The controls of a welding turntable, with a mains power supply among them, sit in a sheet-steel case that is open on its right side. Design the piece that closes it.

- Opening: 218 mm high and 248 mm deep between the inner faces of the case's 1 mm walls. The closed side should be flush with the rim.
- Fixing points: 4.5 mm holes in the case's top and floor, 10 mm in from the rim, 30 and 220 mm behind the front. M4 screws come in from outside.
- The cover is removed to set the electronics, so its threads must stand repeated use.
- It needs its own protective-earth connection, for an M4 ring terminal, reached from inside near the floor.
- Workshop air with grinding dust.
- Case and cover are powder-coated, inside and out.
- 300 a year.

A flat lid would have nothing for the screws to bite, because they come through top and floor. So the cover is a shallow channel: one laser-cut sheet of 1 mm DC01 with two 20 mm lips, folded inward to lie against the inside of top and floor.

One millimetre of sheet holds no lasting M4 thread. Each lip therefore has two 5.4 mm holes for press-in nuts, 10 mm from the outer face, in line with the case's holes.

The cover is 247.4 mm deep and measures 217.4 mm over the lips, which leaves 0.3 mm at front and back, and as much at top and floor. Powder takes 0.14 mm of each gap, and 0.16 mm remains for errors in folding; a gap of 0.2 mm would keep only 0.06 mm, which is too little. At 218 mm over the lips, exactly the height of the opening, four layers of powder, about 0.07 mm each, would make the cover some 0.3 mm too high, before any error in folding. The screws take up the play in height, as they draw the lips against top and floor. The lips give it stiffness along its length.

A 4 mm hole in the lower lip, 190 mm behind the front, takes a pressed-in earth stud. It sits between the screws and points up into the case, where the ring terminal is easy to reach. The sheet around it is kept bare of powder, so that the connection is metal to metal.

The model, in CadQuery:

```python
"""Control cover, in its place in the case: x runs across from the middle of the case, with the rim at 53, y back from the front, z up from the underside."""

import cadquery as cq

BOX_W, BOX_H = 106, 220
BOX_D = 250
SKIN = 1
SKIN_R = 1
COVER_GAP = 0.3  # on every side, for two layers of powder and errors in folding
COVER_LIP, COVER_SCREW_X, COVER_SCREW_Y = 20, 43, (30, BOX_D - 30)
COVER_EARTH_Y = 190


def channel(width, depth, length, t, r, origin):
    """A folded U along y: its back stands at the high x side, its legs reach depth towards -x."""
    x, y, z = origin
    inside = (
        cq.Workplane("XY", origin=(x, y, z + t))
        .box(depth - t, length, width - 2 * t, centered=False)
        .edges("|Y and >X")
        .fillet(r)
    )
    return (
        cq.Workplane("XY", origin=origin)
        .box(depth, length, width, centered=False)
        .edges("|Y and >X")
        .fillet(r + t)
        .cut(inside)
    )


CLINCH_HOLE = 5.4

edge = SKIN + COVER_GAP
cover = channel(
    BOX_H - 2 * edge, COVER_LIP, BOX_D - 2 * edge, SKIN, SKIN_R, (BOX_W / 2 - COVER_LIP, edge, edge)
)
screw_holes = (
    cq.Workplane("XY")
    .pushPoints([(COVER_SCREW_X, y) for y in COVER_SCREW_Y])
    .circle(CLINCH_HOLE / 2)
    .extrude(BOX_H)
)
earth_hole = cq.Workplane("XY", origin=(COVER_SCREW_X, COVER_EARTH_Y, edge)).circle(4 / 2).extrude(SKIN)

result = cover.cut(screw_holes).cut(earth_hole)
```
